This plate is one flank of a pressing jaw; two of them, 5.52 mm apart, straddle the levers of a pair of pliers. Origin at the front pin, y towards the handles, x outwards.

- Front pin: 5.47 mm, turning.
- Rear pin: 5.47 mm, on x = 0, sliding from y = 40.96 (open) to 47.64 (shut). The plate must stop it at the open end.
- Pad: its rear is at y = -31 and its back there at x = -0.39, falling to x = -1.39 at y = -42. It has a 2.76 mm wide slot cut by a 25 mm disc centred at (6.11, -31). Fill the slot.
- The opposite jaw comes up to x = -7.59 when shut. From y = -28 to -12 stay outside x = -5, so leather can pass behind the pad.

Worst load per plate, with the jaws shut: 840 N outwards at y = -39, balanced by the pins, with 690 N at the rear one, or up to 920 N if the plates share it unevenly. Damp use. 4,800 a year, one shape for both flanks of both jaws.

A flat plate with no handed features serves all four places. It is laser cut from 2.66 mm stainless 420 sheet, tumbled, welded to the pad and hardened with it. The hole and fork are then ground in line through both plates, so they match.

The front hole is 5.5 mm. The rear pin runs in an open fork, also 5.5 mm wide. Its root at y = 38.2 stops the pin when open. Its tips at y = 49 still reach 1.4 mm past the pin's centre when shut.

The load presses the pin on the outer prong. It is 4.4 mm wide at the root, where 920 N × 7.4 mm gives about 800 MPa. Hardened 420 yields near 1,250 MPa; soft prongs would bend.

The tongue follows the saw's arc, so it beds in the slot without a pit. Behind the pad the inner edge steps back to about x = -3 for the leather. Along the straight flank it stays at x = -7, clear of the other jaw.

CAD program (CadQuery, mm):

```python
"""Side plate."""

from math import cos, radians, sin

import cadquery as cq

PIN_RADIUS = 25  # centre rivet to front pin and to rear pin
OPEN_ANGLE = 35  # line of the pins to the tool's axis
OPENING = 13.5
SHEET = 2.66  # as rolled, +0 -0.08
BORE, PLAY = 5.5, 0.03  # ground holes, and the play of the pins in them
SHANK = BORE - PLAY
PIN_X = PIN_RADIUS * sin(radians(OPEN_ANGLE))
PIN_Y = PIN_RADIUS * cos(radians(OPEN_ANGLE))
FACE = OPENING / 2 - PIN_X
PAD_REAR = -31
PAD_LONG = 16
PAD_BEVEL = 5
PAD_THICK = 7.2
PAD_BROW = 6.2
PAD_TIP = 3
BROW_BLEND = 5
PAD_ALONG = [(0, PAD_THICK, 0), (PAD_BEVEL - PAD_LONG, PAD_BROW, BROW_BLEND), (-PAD_LONG, PAD_TIP, 0)]
PAD_SIDE = [(0, 0, 0), *PAD_ALONG, (-PAD_LONG, 0, 0)]
TONGUE_FLOOR = 1.2
SAW = 25  # a slitting saw cuts the pad's slots, and the tongues bed in its arc
SAW_Z = TONGUE_FLOOR + SAW / 2
FORK_TIP = 49  # still holds the rear pin when the shut jaws spring under load
PLATE = [(FACE + TONGUE_FLOOR, PAD_REAR, 0), (FACE + PAD_THICK, PAD_REAR, 0), (4, -29, 3), (10, -5, 9), (0.5, 16.5, 36),
         (9, 41, 16), (3.5, FORK_TIP, 1), (-4, FORK_TIP, 1), (-7, 44, 11), (-7, -3, 6), (-2.5, -10, 9), (-3, -25, 15)]
FORK, FORK_LONG = BORE, 14
FORK_ROOT, FORK_ROUND = 2 * PIN_Y - SHANK / 2, 2  # the open stop


def sheet():
    return cq.Workplane("XY", origin=(0, 0, -SHEET / 2))


def outline(corners):
    shape = sheet().polyline([corner[:2] for corner in corners]).close().extrude(SHEET)
    for x, y, radius in corners:
        if radius:
            shape = shape.edges(cq.selectors.NearestToPointSelector((x, y, 0))).fillet(radius)
    return shape


def plate_blank():
    """The tongue is what the saw takes out of the pad."""
    pad = outline([(FACE + z, PAD_REAR + y, radius) for y, z, radius in PAD_SIDE[::-1]])
    saw = sheet().center(FACE + SAW_Z, PAD_REAR).circle(SAW / 2).extrude(SHEET)
    return outline(PLATE).union(pad.intersect(saw))


bore = sheet().circle(BORE / 2).extrude(SHEET)
fork = (
    sheet()
    .center(0, FORK_ROOT + FORK_LONG / 2)
    .rect(FORK, FORK_LONG)
    .extrude(SHEET)
    .edges("|Z")
    .fillet(FORK_ROUND)
)

result = plate_blank().cut(bore).cut(fork)
```
